Between the two deck plates of a small drone, this wall closes one flank and braces the frame above a landing leg.

Datum: middle of the wall's outer face, halfway between the plates; x along, y inward, z up, in mm.
- The plates' inner faces are at z ±14.25 and each plate is 1.5 thick. Both have round-ended slots, 11 x 2, at x ±28, y 0.85.
- Two M3 bolts run from the upper plate to the leg's bracket under the lower one, at x ±7, y 12. The bracket reaches in to y 21.
- The leg brings 70 N upward, 69 outside the datum, and 35 N of sideways drag, inward or outward, at the ground 221.5 below the datum.
- Arm clamps stand at both ends. Their flanks cross y 0 at x ±60.5 and close in at 45 degrees.
- Other bolts must be able to squeeze the plates onto those clamps.
- Warm air from the electronics has to get out here.

Two per craft, 200 a year, for outdoor use.

The leg's lift brings a moment of 70 x (69 + 12) = 5.67 N m to the bolts. Drag outward adds 35 x 221.5 = 7.75 N m, which makes 13.4 N m. Carried into both plates, whose middles are 30 mm apart, it becomes a push and a pull of 447 N. That needs a solid link between the plates, so a hollow buttress stands behind the wall: 16 mm wide, 21 deep and the full 28.5 high. Its section modulus is (16 x 21³ - 12 x 17.3³) / (6 x 21) = 683 mm³, so the moment bends it at 20 MPa, under half of printed PA12's strength of about 45 MPa. Each bolt runs in a 6.6 mm column, which stands out 2.3 mm at the buttress's side.

The rest of the wall is only 1.7 mm thick, with two inner ribs. It is 0.3 mm short of the upper plate, which leaves the clamps free to be squeezed. Tabs 9.6 mm wide enter the plates' slots and carry shear. At 117 mm long, its inner corners just clear the clamps.

Eight slots, 3 x 16 mm, let the air out on either side of the buttress.

PA12 printed in powder makes wall, ribs and hollow buttress in one piece without a mould.

CAD program (CadQuery, mm):

```python
"""Side wall. Its buttress is bolted between the plates over the leg bracket, so the leg's moment goes into both plates as a push and a pull."""

import cadquery as cq

M3_CLEAR = 3.4
PRINT_PLAY = 0.3
PLATE_GAP, PLATE_T = 28.5, 1.5
WALL_AT, WALL_T, WALL_LONG = 81, 1.7, 117
WALL_RIB, WALL_RIB_Z = (48, 4.5, 1.6), 10
TAB_PITCH = 56
TAB_W = 9.6
VENTS = [side * x for side in (-1, 1) for x in (14, 21, 28, 35)]  # in the side walls
BRACKET_IN = 60
TIE_X, TIE_Y, TIE_BOSS_D, BUTTRESS_WALL = 69, 7, 6.6, 2  # bolts that tie each bracket through a buttress to the upper plate


def wall_blank():
    """A wall between two arm clamps: outer face on y = 0, inside toward +y, tabs into both plates. It is short of the upper plate, so the bolts squeeze the clamps."""
    tabs = (
        cq.Workplane("XZ")
        .rarray(TAB_PITCH, 1, 2, 1)
        .rect(TAB_W, PLATE_GAP + 2 * PLATE_T - 0.4)
        .extrude(-WALL_T)
        .edges("|Y")
        .chamfer(0.6)
    )
    ribs = (
        cq.Workplane("XY")
        .pushPoints([(0, WALL_T, WALL_RIB_Z), (0, WALL_T, -WALL_RIB_Z)])
        .box(*WALL_RIB, centered=(True, False, True))
    )
    return (
        cq.Workplane("XZ")
        .center(0, -PRINT_PLAY / 2)
        .rect(WALL_LONG, PLATE_GAP - PRINT_PLAY)
        .extrude(-WALL_T)
        .union(tabs)
        .union(ribs)
    )


wide, deep = 2 * TIE_Y + BUTTRESS_WALL, WALL_AT - BRACKET_IN
bolts = [(side * TIE_Y, WALL_AT - TIE_X) for side in (-1, 1)]

# air outlets
vents = (
    cq.Workplane("XZ")
    .pushPoints([(x, 0) for x in VENTS])
    .slot2D(16, 3, 90)
    .extrude(-WALL_T)
)

# buttress
pocket = (
    cq.Workplane("XY", origin=(0, (deep + WALL_T - BUTTRESS_WALL) / 2, 0))
    .box(wide - 2 * BUTTRESS_WALL, deep - WALL_T - BUTTRESS_WALL, PLATE_GAP)
    .edges("|Z")
    .fillet(1.5)
)
bosses = (
    cq.Workplane("XY")
    .pushPoints(bolts)
    .circle(TIE_BOSS_D / 2)
    .extrude(PLATE_GAP / 2, both=True)
)
buttress = (
    cq.Workplane("XY")
    .box(wide, deep, PLATE_GAP, centered=(True, False, True))
    .cut(pocket)
    .union(bosses)
    .faces(">Z")
    .workplane(origin=(0, 0, 0))
    .pushPoints(bolts)
    .hole(M3_CLEAR)
)

result = wall_blank().cut(vents).union(buttress)
```
